Each oil port on a hydraulic cylinder needs a threaded connection that stands off the barrel. Datum: the cylinder's axis.

- Barrel: weldable steel, 80 mm bore, 92 mm outside. It gets a round spot face to suit this part, with its floor 44 mm from the axis and an 8 mm oil hole in the middle.
- Connection: G3/8, radial, with a flat face for a bonded seal under a fitting of 22 mm across flats.
- The fitting's stud goes in 11 mm. In half of the ports a safety valve, G3/8 and 18 mm long, sits under it on the port's floor, and the two must not touch.
- At half of the ports, plates stand 48 mm to either side; above every port it is open.
- Pressure: 210 bar at most. The barrel's bore is finished after this part is on.
- Outdoors; 400 a year.

Valve and stud together need 18 + 11 = 29 mm of thread. I make the boss 34 mm high, which leaves 5 mm between them and lets one part serve every port.

It is turned from S355 bar, tapped right through and parted off, and the parted face is welded down. S355 welds to the barrel without special care. The thread is chased afterwards, as welding can pull it.

The outside is 26 mm. That leaves 4.7 mm of wall round the thread, where 210 bar gives 21 x 16.7 / (2 x 4.7) = 37 MPa. It also gives the bonded seal a full face. Oil can creep under the boss as far as the weld round its foot, and lifts it with 21 x 531 mm² = 11 kN, which that weld holds. The top edge has a 0.5 mm chamfer.

The part in build123d (millimetres):

```python
"""Port boss. It stands on z = 0, the spot face 44 mm from the cylinder's axis, and z points away from that axis."""

from build123d import *

BOSS_D = 26
BOSS_H = 34
G38 = (16.66, 1.337)


def disc(d, z0, z1, mode=Mode.ADD):
    """A round on the piece's axis."""
    add(Solid.make_cylinder(d / 2, z1 - z0, Plane.XY.offset(z0)), mode=mode)


def rims(part, z, d=None):
    """The circular edges at height z, or the one of diameter d among them."""
    found = part.edges().filter_by(GeomType.CIRCLE).filter_by(lambda e: abs(e.arc_center.Z - z) < 1e-4 and abs(e.normal().Z) > 0.99)
    return found.filter_by(lambda e: abs(2 * e.radius - d) < 1e-4) if d else found


with BuildPart() as boss:
    disc(BOSS_D, 0, BOSS_H)
    chamfer(rims(boss, BOSS_H), 0.5)
    Hole(G38[0] / 2)

result = boss.part
```
